- Carries one side of a robot's upper arm in the shoulder's cheek. The gear on the other side locates the arm; this side must follow it without strain.
- All distances run outward along the joint's axis from the arm's middle plane.
- Bearing in the arm: 6820, 100 × 125 × 13 mm, from 61 to 74 mm.
- Cheek: bore of 106 mm, ending in a face at 84 mm with eight M5 threads on 116 mm. The recess over that face is 128 mm across and 8 mm deep.
- A cable sleeve, 90 mm outside, turns with the arm inside this part.
- A cable tray stands on its outer face, held by four M3 on the same 116 mm circle, between the M5.
- Load: 5.9 kN across the axis, when the drive presses the arm against its stop; up to 30 kN when the arm runs into it at full speed and load, after which the bearing is replaced.
- 400 a year.

It goes in from outside, through the cheek and into the bearing, so it is a flanged hollow stub. I turn it from 6061, with journal, pilot and seat in one chucking.

The sleeve sets the bore: 92 mm leaves it 1 mm all round. The bearing's 100 mm then leaves a wall of 4 mm. At 5.9 kN, 16.5 mm from the cheek's face to the bearing's middle, the thicker body at that face sees only about 2 MPa in bending, and the journal's wall less. At 30 kN the body sees 10 MPa, and the journal's wall about 50 MPa in shear, which 6061-T6 still bears.

Two fits would fight each other if both were tight. The journal slides in the bearing with about 0.01 mm of play, while the body has 0.2 mm in the cheek. So the bearing centres the stub first, and then the M5 screws fix it there. Eight of them, at about 6 kN each and a friction of 0.15, hold some 7 kN: enough for the drive's push, but not for a hit at full speed. The stub then slips about 0.1 mm, until its body meets the cheek, and must be centred afresh with the new bearing. Its shoulder stays 0.3 mm clear of the bearing, which leaves the gear alone to place the arm sideways.

The flange is 127 mm across and 5 mm thick. It lies inside the recess, and has four M3 threads for the tray.

CAD program (build123d, mm):

```python
"""J2 trunnion."""

import math
from typing import NamedTuple
from build123d import *

BASE = Location()
FIT = 0.03
LEAD_IN = 0.5
SEAT_PRESS = 0.016
SMALL_PRESS = 0.01
SLIDE = 0.012
END_PLAY = 0.3
FLOAT = 0.2
CLEAR = {2.5: 2.9, 3: 3.4, 4: 4.5, 5: 5.5, 6: 6.6, 8: 9, 10: 11}


class Holes(NamedTuple):
    """Holes that go down from a face. kind: drill, tap, tap through, ream, spot (flat bottom), seat (a fit, with a lead-in) or undercut (behind a smaller bore).
    above: metal that is cleared over the face; cored: the size at which the hole is cast."""
    face: Location
    at: list
    d: float
    depth: float
    kind: str = "drill"
    above: float = 0
    cored: float = 0


class Flat(NamedTuple):
    """A milled face: all that stands over the box (u0, v0, u1, v1) goes."""
    face: Location
    box: tuple
    above: float


class Pocket(NamedTuple):
    """A milled pocket over the floor `face`, inside an outline of circles."""
    face: Location
    outline: list
    above: float


class Bearing(NamedTuple):
    name: str
    bore: float
    outside: float
    width: float
    grams: float

    @property
    def seat(self):
        return self.outside - (SEAT_PRESS if self.outside > 18 else SMALL_PRESS)

    @property
    def slide(self):
        return self.outside + SLIDE

    @property
    def land(self):
        """The outside of the inner ring."""
        return round(self.bore + 0.325 * (self.outside - self.bore), 1)


def up(z):
    return Pos(0, 0, z)


def polar(r, degrees):
    return r * math.cos(math.radians(degrees)), r * math.sin(math.radians(degrees))


def ring(count, circle, first=None):
    """Points round a circle, half a step off the axes unless `first` says otherwise."""
    return [polar(circle / 2, (180 / count if first is None else first) + 360 * k / count) for k in range(count)]


B6820 = Bearing("6820", 100, 125, 13, 310)
FAR_CHEEK = 75.5
RUN_GAP = 1.5
J2_TRUNNION, J2_TRUNNION_SEAT, J2_TRUNNION_SCREWS = (92, 106, 127, 5), 84, (8, 116, 5)  # bore, pilot, flange and its thickness
TRAY_SCREWS = ring(4, 116, 0)


def hull(circles, grow=0):
    """The outline that runs anticlockwise round circles (u, v, r) on their tangents; a negative r is a hollow."""
    circles = [(Vector(u, v), max(r + grow, 0.5) if r > 0 > grow else r + grow) for u, v, r in circles]
    if len(circles) == 1:
        return Wire.make_circle(circles[0][1], Plane(circles[0][0]))
    pairs = list(zip(circles, circles[1:] + circles[:1]))
    normals = [math.degrees(math.atan2((b - a).Y, (b - a).X) - math.acos((ra - rb) / (b - a).length)) for (a, ra), (b, rb) in pairs]
    edges = []
    for ((a, ra), (b, rb)), before, after in zip(pairs, normals[-1:] + normals, normals):
        sweep = (after - before) % 360 if ra > 0 else -((before - after) % 360)
        edges.append(Edge.make_three_point_arc(*(a + Vector(polar(ra, before + sweep * t)) for t in (0, 0.5, 1))))
        edges.append(Edge.make_line(a + Vector(polar(ra, after)), b + Vector(polar(rb, after))))
    return Wire(edges)


def slab(circles, face, z0, z1, grow=0, top_grow=None):
    """An outline on a face, raised from z0 to z1; with top_grow its sides lean."""
    if top_grow is None:
        return Solid.extrude(Face(hull(circles, grow)), (0, 0, z1 - z0)).moved(face * up(z0))
    return Solid.make_loft([hull(circles, grow).moved(face * up(z0)), hull(circles, top_grow).moved(face * up(z1))], ruled=True)


def block(x0, y0, z0, x1, y1, z1):
    return Solid.make_box(x1 - x0, y1 - y0, z1 - z0, Plane((x0, y0, z0)))


def chamfered(profile):
    """The corners (r, z) of a turned profile; a third number breaks that corner."""
    points = []
    for before, here, after in zip(profile[-1:] + profile, profile, profile[1:] + profile[:1]):
        corner = Vector(here[:2])
        points += [corner + (Vector(other[:2]) - corner).normalized() * here[2] for other in (before, after)] if here[2:] else [corner]
    return [(round(p.X, 4), round(p.Y, 4)) for p in points]


def turn(profile, face=BASE, mode=Mode.ADD):
    """Feature: a profile revolved about the z of a face."""
    with BuildSketch(Plane.XZ) as half:
        Polygon(*chamfered(profile), align=None)
    add(Solid.revolve(half.sketch.face(), 360, Axis.Z).moved(face), mode=mode)


def cutters(cut):
    """The room that a flat, a pocket or a set of holes takes."""
    if isinstance(cut, Flat):
        return [block(*cut.box[:2], 0, *cut.box[2:], cut.above).moved(cut.face)]
    if isinstance(cut, Pocket):
        return [slab(cut.outline, cut.face, 0, cut.above)]
    r = cut.d / 2
    mouth = [(r, -LEAD_IN), (r + LEAD_IN, 0)] if cut.kind == "seat" else [(r, cut.above)]
    half = Wire.make_polygon([(x, 0, z) for x, z in ((0, -cut.depth), (r, -cut.depth), *mouth, (0, mouth[-1][1]))])
    return [Solid.revolve(Face(half), 360, Axis.Z).moved(cut.face * Pos(*at)) for at in cut.at]


def machine(cuts):
    """Feature: a piece's flats and pockets, then its bores, then its holes."""
    stage = lambda cut: 0 if not isinstance(cut, Holes) else 1 if cut.kind in ("spot", "seat") else 2
    for k in sorted({stage(cut) for cut in cuts.values()}):
        add([tool for cut in cuts.values() if stage(cut) == k for tool in cutters(cut)], mode=Mode.SUBTRACT, clean=k < 2)


def cleared(face, pattern, depth):
    return Holes(face, ring(*pattern[:2]), CLEAR[pattern[2]], depth)


DRUM_FAR = FAR_CHEEK - RUN_GAP


def pilot(d, play=FIT):
    return (d - play) / 2


def sliding(d):
    return pilot(d, SLIDE)


def trunnion(sizes, bearing, face, seat, screws):
    """A hollow stub that reaches through a cheek into the bearing in `face`; z is the distance from the arm's middle.
    The reducer locates the link: the bearing centres the stub before its screws are tightened, and stands clear of its shoulder."""
    bore, body, flange, thick = sizes
    r, shoulder = (body - FLOAT) / 2, face + END_PLAY
    return ([(bore / 2, face - bearing.width, 1.5), (sliding(bearing.bore), face - bearing.width, LEAD_IN), (sliding(bearing.bore), shoulder), (r, shoulder, LEAD_IN), (r, seat),
             (flange / 2, seat, LEAD_IN), (flange / 2, seat + thick, LEAD_IN), (bore / 2, seat + thick, 3)], {"screw holes": cleared(up(seat + thick), screws, thick)})


TRUNNION2, TRUNNION2_CUTS = trunnion(J2_TRUNNION, B6820, DRUM_FAR, J2_TRUNNION_SEAT, J2_TRUNNION_SCREWS)
TRUNNION2_CUTS["tray threads"] = Holes(up(J2_TRUNNION_SEAT + J2_TRUNNION[3]), TRAY_SCREWS, 3, J2_TRUNNION[3], "tap through")
profile = TRUNNION2
cuts = TRUNNION2_CUTS

with BuildPart() as p:
    turn(profile)
    machine(cuts)

result = p.part
```
